Two motors in a robot arm have leads that part at plugs inside the castings, one set in the upper arm and one in the forearm. Both places need the same holder for a pair of panel plugs.

Take the middle between the two fixing screws as datum. They are M3, at x ±8 mm, in a cast ledge that reaches to x ±13. The power plug snaps into a window 10.4 × 7.4 mm, the encoder plug into one of 8.5 × 5.5 mm. Both have housings and wires on each side of the panel, so they must stand clear of the ledge. A technician pulls them apart by hand, with perhaps 40 N. Space is tight, so keep it slim. It is dry inside. 1,600 a year, two to each arm.

Each plug needs free room behind it, so the plate is screwed down in the middle and carries one plug on each wing. The windows are centred at x −24 and 24 mm. The larger one begins 5.8 mm beyond the ledge.

The outline is 64 × 13 mm with rounded corners. That leaves 2.8 mm of metal round the larger window, at its end as well as above and below.

Pulling a plug with 40 N lifts the wing off the ledge and bends it at the nearer screw, 16 mm away. In 2 mm sheet, 13 mm wide less the 3.4 mm hole, that is 40 × 16 / 6.4 = 100 MPa, and the strips beside the larger window see 40 × 5.2 / 3.7 = 56 MPa, so S355 does not take a set. The plate stays flat and needs no bend.

A laser cuts windows, screw holes and outline in one go. The piece is then tumbled, because its edges lie next to wires, and zinc-plated. The two windows differ in size, so the plugs cannot be swapped.

The part in CadQuery (millimetres):

```python
"""Plug plate."""

import cadquery as cq

CLEAR = {3: 3.4, 4: 4.5, 5: 5.5, 6: 6.6, 8: 9}
BRACKET_T = 2
BRACKET_PITCH = 16
MOTOR_PAIRS = {"power": ("Micro-Fit 2x3", -24, 0), "encoder": ("DF11 2x3", 24, 0)}
BRACKET_SCREWS = [(BRACKET_PITCH / 2, 0), (-BRACKET_PITCH / 2, 0)]


def plug_window(housing, x, y):
    family, columns = housing.split(" 2x")
    pitch, ends, height = {"Micro-Fit": (3, 1.4, 7.4), "DF11": (2, 2.5, 5.5)}[family]
    return (
        cq.Workplane("XY")
        .center(x, y)
        .rect(pitch * int(columns) + ends, height)
        .extrude(BRACKET_T)
        .edges("|Z")
        .fillet(0.5)
    )


plate = (
    cq.Workplane("XY")
    .rect(64, 13)
    .extrude(BRACKET_T)
    .edges("|Z")
    .fillet(4)
)

# The panel housings of plug pairs snap into its windows.
for pair in MOTOR_PAIRS.values():
    plate = plate.cut(plug_window(*pair))

screw_holes = cq.Workplane("XY").pushPoints(BRACKET_SCREWS).circle(CLEAR[3] / 2).extrude(BRACKET_T)

result = plate.cut(screw_holes)
```
